Nitrogen at 0.3 bar refills an etching chamber through a small solenoid valve, and this part mounts that valve on one of the chamber's CF40 ports. On the inner side it meets the port's 70 mm flange through a copper gasket 48 mm across and 2 mm thick, with six M6 bolts on a 58.7 mm circle; on the outer side the valve screws in with an M10 x 1 end, 10 mm long below a hexagon 21 mm across flats, and brings an O-ring of 9.5 x 3.5 mm to lie under that hexagon. The valve weighs 0.27 kg, with its coil 44 mm out from the seat, the chamber is pumped below 1e-5 mbar, and 20 adapters are needed a year.

The adapter joins a metal seal to a rubber one. I turn it from 304L bar, which is harder than the copper that its edge has to bite.

The inner face follows CF40: 70 x 12.7 mm, a 48.3 mm recess for the gasket and a knife edge at 41.9 mm. The edge lies 0.65 mm behind the face, and half the gasket is 1 mm thick, so it bites 0.35 mm deep when the flanges meet. Six 6.7 mm holes pass the bolts.

The flange is thick enough to take the valve directly: its 10 mm end fits in the 11.5 mm that the recess leaves in the middle and doesn't reach the chamber's side. The hole is tapped right through, so no gas is trapped at the end of the thread.

Round the thread, a recess of 18.6 x 2.6 mm holds the O-ring and squeezes it by 25%. The 21 mm hexagon covers the recess on all sides and comes down metal to metal, so the rubber doesn't carry the valve's overhang.

CAD program (CadQuery, mm):

```python
"""Vent adapter."""

from math import radians, tan
import cadquery as cq

GROOVE_DEPTH, GROOVE_WIDTH = 0.75, 1.3  # of an O-ring's cord
CF_D = 70
CF_T = 12.7
CF_CIRCLE = 58.7
CF_RECESS = 48.3
CF_KNIFE = 41.9
CF_TIP, CF_FLOOR, CF_FLANK, CF_HOLE = 0.65, 1.2, 20, 6.7
VENT_SEAL = (9.5, 3.5)
VENT_RECESS = VENT_SEAL[0] + 2 * GROOVE_WIDTH * VENT_SEAL[1]


def turned(profile):
    """A profile of (diameter, z), revolved about z."""
    return (
        cq.Workplane("XZ")
        .polyline([(d / 2, z) for d, z in profile])
        .close()
        .revolve(360, (0, 0, 0), (0, 1, 0))
    )


def cf_flange(hole, turn=0):
    """A solid CF40 flange; its sealing face lies on z = 0 and looks down."""
    wall_depth = CF_TIP + (CF_RECESS - CF_KNIFE) / 2 * tan(radians(CF_FLANK))
    body = turned([
        (0, CF_FLOOR),
        (CF_KNIFE - 0.5, CF_FLOOR),
        (CF_KNIFE, CF_TIP),
        (CF_RECESS, wall_depth),
        (CF_RECESS, 0),
        (CF_D, 0),
        (CF_D, CF_T - 1),
        (CF_D - 2, CF_T),
        (0, CF_T),
    ])
    return (
        body.faces(">Z")
        .workplane(origin=(0, 0, CF_T))
        .polarArray(CF_CIRCLE / 2, 30 + turn, 360, 6)
        .hole(hole)
    )


result = (
    cf_flange(CF_HOLE)
    .faces(">Z")
    .workplane(origin=(0, 0, CF_T))
    .cboreHole(10, VENT_RECESS, GROOVE_DEPTH * VENT_SEAL[1])  # for the O-ring under the valve's hexagon
)
```
